This is the lid over a service opening in a robot arm's shoulder. Behind it are circuit boards whose plugs a technician must reach, and outside there is oil mist.

The cast housing has a round opening with a flat seat, z = 0, outward positive. Its bore is 69 mm for the first 3 mm above the seat, then widens at 20° to 70 mm. The seat is only two lugs, 18 mm wide and 6 mm thick, which reach in to 26 mm from the centre. Each has an M3 thread right through it, 29.5 mm either side of the centre on a level line. The lid's outer face must continue the housing's skin, which you get as a surface: roughly an upright 120 mm cylinder, whose crest is 16 mm above the seat. The lid carries no load except a hand leaning on it. We build 300 arms a year, one lid each.

The outer face is curved and blends into the housing, and 300 a year is too few to pay for a mould with that surface. I print it in resin, standing on its rim, then sand and paint it.

The rim is 68.6 mm, 0.2 mm clear of the bore all round, and follows the lead-in above. A groove 66.6 mm in diameter, from 1 to 3 mm above the seat, takes a 66 x 1.5 O-ring. In the 69 mm bore it has 1.2 mm of room, so it is squeezed by a fifth. The 20° lead-in lets it slide in greased.

The lid is hollowed to a 2.5 mm skin. Two 13 mm bosses stay solid round the screws. Their heads sink into 6.2 mm counterbores and rest on 3 mm of resin, so an M3x8 has 5 mm left for the thread.

The screws lie inside the O-ring and their holes lead through into the housing, where only the heads' bare contact with the resin would keep oil mist out. So each head goes in on a ring of non-setting sealant, renewed whenever the lid comes off.

The lid is flush, and with plain holes it would offer no grip against the O-ring once its screws are out. So I have both screw holes tapped M4 after printing. The model keeps them at 3.4 mm, which leaves the tap its resin and lets the M3 screws pass. Two long M4 screws, three turns in, serve as handles. They take up 2.1 mm of the 3 mm of resin, and so stay clear of the lugs' threads.

The part in build123d (millimetres):

```python
"""Shoulder cover. Its O-ring goes in greased, and its screws' heads on non-setting sealant.

Drawn in the shoulder's coordinates: the seat's centre is at (0, -50, -44), outward is -Z and up is +Y.
"""

import math
from collections import namedtuple
from functools import cache
from build123d import *

J1_SEAT = -141
J2_SEAT = 64
LEAD_IN = 0.5
SHOULDER_ROWS = (
    (60, J1_SEAT, -60, J1_SEAT, 60), (60, -100, -60, -100, 60), (60, -72, -60, -72, 60), (60, -64, -60, -42, 60),
    (60.3, -62.6, -59, -12, 59.5), (60.7, -61.6, -52, 15, 59), (61.2, -60.8, -38, 38, 58.5), (61.8, -60.2, -15, 50, 58.5),
    (62.5, -59.8, 12, 56, 58.5), (63.2, -59.6, 39, 58.5, 59), (J2_SEAT, -59.5, J2_SEAT, 59.5, 59.5))
METRIC = {2: (0.4, 3.8, 1.5), 2.5: (0.45, 4.5, 2), 3: (0.5, 5.5, 2.5), 4: (0.7, 7, 3), 5: (0.8, 8.5, 4), 6: (1, 10, 5),
          8: (1.25, 13, 6), 10: (1.5, 16, 8)}
X = Vector(1, 0, 0)
Z = Vector(0, 0, 1)
Holes = namedtuple("Holes", "kind d depth places pitch mouth", defaults=[None, None])


def frame(origin, z_dir, x_dir=None):
    return Plane(origin, x_dir=x_dir, z_dir=z_dir).location


def circle_of(pcd, count, z=0, start=0, on=Location(), under=False):
    """Places on a bolt circle; under: they face -z."""
    return [on * Rot(0, 0, start + k * 360 / count) * Pos(pcd / 2, 0, z) * Rot(180 * under, 0, 0) for k in range(count)]


def pitch_of(holes):
    return holes.pitch or METRIC[holes.d][0]


def clearance(thread):
    return {2: 2.4, 2.5: 2.9, 3: 3.4, 4: 4.5, 5: 5.5, 6: 6.6, 8: 9, 10: 11}[thread]


def corners(profile):
    """(radius, z) of a turned outline that is given as (diameter, z) or (diameter, z, chamfer)."""
    points, out = [Vector(p[0] / 2, p[1]) for p in profile], []
    for k, (p, given) in enumerate(zip(points, profile)):
        beside = (points[k - 1], points[(k + 1) % len(points)])
        out += [p + (q - p).normalized() * given[2] for q in beside] if len(given) > 2 else [p]
    return [(p.X, p.Y) for p in out]


def outline(points, plane=Plane.XY):
    return plane * Face(Wire.make_polygon(points))


def half_section(profile):
    return outline(corners(profile), Plane.XZ)


def turned(profile):
    return Solid.revolve(half_section(profile), 360, Axis.Z)


def rod(d, low, high):
    return Solid.make_cylinder(d / 2, high - low, Plane.XY.offset(low))


def groove(d, low, high, outer):
    return half_section([(d, low), (outer, low), (outer, high), (d, high)])


def drill(*sets):
    """Cuts sets of holes in the piece that is being built."""
    for holes in sets:
        d, depth = holes.d, holes.depth
        wall = [(d, 0.5), (d, -depth)]
        if holes.kind == "tap":
            wall += [(d - pitch_of(holes), -depth), (d - pitch_of(holes), -depth - 2 * pitch_of(holes))]
        elif holes.kind == "sink":
            wall = [(2.24 * d + 1, 0.5), (clearance(d), (clearance(d) - 2.24 * d) / 2), (clearance(d), -depth)]
        elif holes.kind == "bore":
            wall = [(d + 4 * LEAD_IN, LEAD_IN), (d, -LEAD_IN), (d, -depth)]
        elif holes.kind == "seal":
            wall = seal_wall(d, 0.5, -depth)
        if holes.mouth:
            wall = [(holes.mouth + 1, 0.5), (d, (d - holes.mouth) / 2), *wall[1:]]
        tool = turned([(0, wall[0][1]), *wall, (0, wall[-1][1])])
        add([at * tool for at in holes.places], mode=Mode.SUBTRACT)


def eased(rows, count=22):
    """Rows at even steps, on curves that pass through the given ones without overshooting them."""
    steps = [(math.dist(a[:2], b[:2]) + math.dist(a[2:4], b[2:4])) / 2 for a, b in zip(rows, rows[1:])]
    rates = [[(v - u) / h for u, v in zip(a, b)] for a, b, h in zip(rows, rows[1:], steps)]
    between = [[math.copysign(min(abs(p + q) / 2, 2 * abs(p), 2 * abs(q)), p) if p * q > 0 else 0 for p, q in zip(a, b)]
               for a, b in zip(rates, rates[1:])]
    slopes, out = [rates[0], *between, rates[-1]], []
    for i in range(count):
        s, k = i * sum(steps) / (count - 1), 0
        while k < len(steps) - 1 and s > steps[k]:
            s, k = s - steps[k], k + 1
        t, h = s / steps[k], steps[k]
        out.append([(1 + 2 * t) * (1 - t) ** 2 * a + t * (1 - t) ** 2 * h * p + t * t * (3 - 2 * t) * b + t * t * (t - 1) * h * q
                    for a, b, p, q in zip(rows[k], rows[k + 1], slopes[k], slopes[k + 1])])
    return out


def inset(rows, wall):
    """The rows of the room that lies a wall's thickness inside."""
    out = []
    for k, row in enumerate(rows):
        before, after, points = rows[max(k - 1, 0)], rows[min(k + 1, len(rows) - 1)], []
        for i, j in ((0, 2), (2, 0)):
            here = Vector(*row[i:i + 2])
            across = (Vector(*row[j:j + 2]) - here).normalized()
            along = (Vector(*after[i:i + 2]) - Vector(*before[i:i + 2])).normalized()
            inward = (across - along * across.dot(along)).normalized() if 0 < k < len(rows) - 1 else across
            points += tuple(here + inward * wall)[:2]
        out.append((*points, row[4] - wall))
    return out


def half_oval(x0, y0, x1, y1, height):
    middle, across, up, step = Vector(x0 + x1, y0 + y1) / 2, Vector(x0 - x1, y0 - y1) / 2, Z * height, math.pi / 10
    points = [middle + across * math.cos(k * step) + up * math.sin(k * step) for k in range(11)]
    return Edge.make_spline(points, [up * step, up * -step], parameters=list(range(11)), scale=False)


@cache
def skin(rows, wall=0, side=0):
    """The solid through a link's rows. With wall: the room inside. side: only the half at +z (1) or -z (-1)."""
    arcs = [half_oval(*row) for row in eased(inset(rows, wall) if wall else rows)]
    upper = Shell.make_loft([Wire([arc]) for arc in arcs]).face()
    if not side:
        ends = [Face(Wire([arc, arc.mirror(Plane.XY)])) for arc in (arcs[0], arcs[-1])]
        return Solid(Shell([upper, upper.mirror(Plane.XY), *ends]))
    chords = [Edge.make_line(arc @ 0, arc @ 1) for arc in (arcs[0], arcs[-1])]
    ends = [Face(Wire([arc, chord])) for arc, chord in zip((arcs[0], arcs[-1]), chords)]
    half = Solid(Shell([upper, Face(Wire([*upper.edges().sort_by(Axis.Z)[:2], *chords])), *ends]))
    return half if side > 0 else half.mirror(Plane.XY)


Hatch = namedtuple("Hatch", "rows at d height")
HATCH_D, COVER_GAP = 70, 0.2  # a hand reaches the boards' plugs
SHOULDER_HATCH = Hatch(SHOULDER_ROWS, frame((0, -50, -44), -Z, X), HATCH_D, 17)
COVER_FOOT = 3
SEAL_D, SEAL_LAND, SEAL_LEAD = 69, 3, 20  # the O-ring's bore, its height, and the angle of the lead-in above it (ISO 3601-2)
SEAL_MOUTH = SEAL_LAND + (HATCH_D - SEAL_D) / 2 / math.tan(math.radians(SEAL_LEAD))
COVER_GROOVE = (SEAL_D - 2.4, 1, 3)  # squeezes an O-ring 66 x 1.5 by a fifth: diameter, from, to


def hatch_screws(hatch, z):
    return circle_of(SEAL_D - 10, 2, z, on=hatch.at)


def seal_wall(d, top, seat, gap=0):
    """A hatch's bore from its mouth, which is wider than the free O-ring, over the lead-in down to the seat. With gap: the cover's rim."""
    return [(across - 2 * gap, z) for across, z in ((d, top), (d, seat + SEAL_MOUTH), (SEAL_D, seat + SEAL_LAND), (SEAL_D, seat))]


hatch = SHOULDER_HATCH

top = hatch.height + 5
with BuildPart() as cover:
    add(skin(hatch.rows))
    add(hatch.at * turned([(0, top), *seal_wall(hatch.d, top, 0, COVER_GAP), (0, 0)]), mode=Mode.INTERSECT)
    bosses = [at * Pos(2, 0) * rod(13, -1, hatch.height) for at in hatch_screws(hatch, 0)]
    add((skin(hatch.rows, 2.5) & hatch.at * rod(SEAL_D - 6, -1, hatch.height)).cut(*bosses), mode=Mode.SUBTRACT)
    revolve(hatch.at * groove(*COVER_GROOVE, hatch.d), hatch.at.z_axis, mode=Mode.SUBTRACT)
    drill(Holes("flat", 6.2, hatch.height - COVER_FOOT, hatch_screws(hatch, hatch.height)),
          Holes("drill", clearance(3), COVER_FOOT, hatch_screws(hatch, COVER_FOOT)))  # tapped M4 after printing, to pull the cover out

result = cover.part
```
